A drive tray must be pressed sideways against one wall of its bay so that the spinning drive cannot rattle. Two of these springs do it, each with about 4.5 N, from the outer face of a 0.8 mm steel rail that stands 0.5 mm from the opposite wall. The rail offers each spring two upright slots, 2 mm wide and 7.4 mm high, with centres 21.2 mm apart; behind it there are 1.7 mm to the drive. The tray slides in and out along the spring's length, and the spring has to stay on without further parts. That makes 400,000 springs a year.

An arched leaf slides well in both directions and needs almost no depth. It is hard stainless 301, 0.12 mm thick and 7 mm wide, which fits the 7.4 mm slots. The crown stands 1.76 mm above the rail, so the wall, 0.5 mm away, bows it in by 1.26 mm. The 4.5 N is an estimate, to be measured.

Each end steps through a slot and runs on as a tail that hooks 2 mm behind the rail. One tail slides in first; the leaf is then bowed until the other drops in, so no rivet is needed.

At 400,000 a year it is sheared from strip of its own width, without scrap, and formed on a multi-slide, with the bends across the rolling direction.

CAD program (FreeCAD, mm):

```python
"""Side spring. Along x, arched toward y from the rail's outer face; its tails pass through two slots and lie behind the rail."""

import math

import FreeCAD as App
import Part
from FreeCAD import Vector

T = 0.8
LEAF_T, LEAF_R, LEAF_W, LEAF_RISE, LEAF_CROWN = 0.12, 0.5, 7, 1.8, 5
LEAF_HALF = [(8.8, LEAF_T / 2), (10, LEAF_T / 2), (10.5, -T - LEAF_T / 2), (13.6, 0.04 - T - LEAF_T / 2)]  # foot, step through the slot, and a tail that hooks 2 behind the rail


def bent(points, radius, offset):
    """Draws a line to the left of points with its corners rounded; a point's third number is a radius of its own."""
    corners = [Vector(p[0], p[1], 0) for p in points]
    along = [(b - a).normalize() for a, b in zip(corners, corners[1:])]
    aside = [Vector(-d.y, d.x, 0) * offset for d in along]

    edges = []
    start = corners[0] + aside[0]

    for i in range(1, len(points) - 1):
        r = points[i][2] if len(points[i]) > 2 else radius
        half = along[i - 1].getAngle(along[i]) / 2
        reach = r * math.tan(half)
        a = corners[i] - along[i - 1] * reach + aside[i - 1]
        b = corners[i] + along[i] * reach + aside[i]
        inward = (along[i] - along[i - 1]).normalize()
        center = corners[i] + inward * (r / math.cos(half))
        middle = center - inward * (a - center).Length
        edges.append(Part.LineSegment(start, a).toShape())
        edges.append(Part.Arc(a, middle, b).toShape())
        start = b

    end = corners[-1] + aside[-1]
    edges.append(Part.LineSegment(start, end).toShape())
    return edges


def strip(points, thickness, inner):
    """The section of a bent strip, from the corners of its middle line."""
    radius = inner + thickness / 2
    there = bent(points, radius, thickness / 2)
    back = bent(points[::-1], radius, thickness / 2)
    tip = Part.LineSegment(there[-1].Vertexes[-1].Point, back[0].Vertexes[0].Point).toShape()
    tail = Part.LineSegment(back[-1].Vertexes[-1].Point, there[0].Vertexes[0].Point).toShape()
    return Part.Face(Part.Wire(there + [tip] + back + [tail]))


def leaf_line():
    return [(-y, h) for y, h in LEAF_HALF[::-1]] + [(0, LEAF_RISE, LEAF_CROWN)] + LEAF_HALF


section = strip(leaf_line(), LEAF_T, LEAF_R)
section.translate(Vector(0, 0, -LEAF_W / 2))
leaf = section.extrude(Vector(0, 0, LEAF_W))

result = leaf
Part.show(result)
```
